The stud joins a ring lamp to its tripod head, and lets the lamp swing and then be locked. Measured up from the centre of its ball: the head grips a 19 mm ball between a cup and a 17.6 mm mouth; a platform with a 6.4 mm long 1/4-20 UNC thread runs on the stud from 16.5 mm upward; and the lamp's 1/4-20 socket begins at 24.7 mm and needs 6 mm of thread. The stem must lean 48° in the mouth, and lie level in a notch 6.35 mm wide. The worst load is a 10 N knock on the lamp, 279 mm up. The surface must turn smoothly for years of indoor use. 200,000 a year are wanted.

A knock of 10 N so far up bends the stem hard, which calls for steel. At 200,000 a year, heading from wire wastes far less than turning a 19 mm bar. The ball holds as much steel as 151 mm of 5.5 mm wire, far too long to upset, so the wire is 10 mm thick: the shank is extruded down to 5.5 mm in steps, and the 46 mm left for the ball, 4.6 diameters, is headed in three blows. The steel is 23MnB4: extruded and headed cold, thread rolled, hardened to 28 HRC, then the ball is ground and the whole chromed.

The neck is 5.5 mm thick. That is also the blank for rolling a 1/4-20 thread, so one diameter serves both, and it passes the notch with 0.4 mm a side.

The thread runs from 16 to 31.5 mm, which covers the platform and puts 6 mm of full thread and the chamfered tip into the lamp. Its first turn is the weakest section: 10 N × 263 mm = 2.63 N m on a 4.8 mm root gives 243 MPa, well below the hardened steel's yield. The 0.6 mm chamfer at the thread's lower end comes out only 0.4 mm wide, because the neck fills it up to 5.5 mm. There that does no harm. At the tip it would leave a face wider than the bore of a 1/4-20 socket, about 5.1 mm, and the thread would start badly, so the tip has a chamfer of 0.8 mm through neck and thread, down to 4.75 mm. It lies beyond the 6 mm of full thread, and the lamp's socket, 12.7 mm deep, has room for it.

The part in CadQuery (millimetres):

```python
"""Ball stud."""

import cadquery as cq

UNC = 6.35
BALL_R = 9.5
BALL_Z = 24
NECK_D = 5.5
DISC_H = 7.5
DISC_Z = 40.5
MAT_T = 1.4
MAT_SUNK = 0.7
STUD_OUT = 6
TIP_CHAMFER = 0.8  # beyond the full thread; narrower than a 1/4-20 socket's bore
MAT_TOP = DISC_Z + DISC_H + MAT_T - MAT_SUNK
STUD_THREAD, STUD_TOP = DISC_Z - 0.5 - BALL_Z, MAT_TOP + STUD_OUT + TIP_CHAMFER - BALL_Z

thread = (
    cq.Workplane("XY", origin=(0, 0, STUD_THREAD))
    .circle(UNC / 2)
    .extrude(STUD_TOP - STUD_THREAD)  # 1/4-20
    .edges("<Z")
    .chamfer(0.6)
    .edges(">Z")
    .chamfer(TIP_CHAMFER)
)
neck = cq.Workplane("XY").circle(NECK_D / 2).extrude(STUD_TOP - TIP_CHAMFER)  # leaves the tip's chamfer clear
ball = cq.Workplane("XY").sphere(BALL_R)

result = thread.union(neck).union(ball)
```
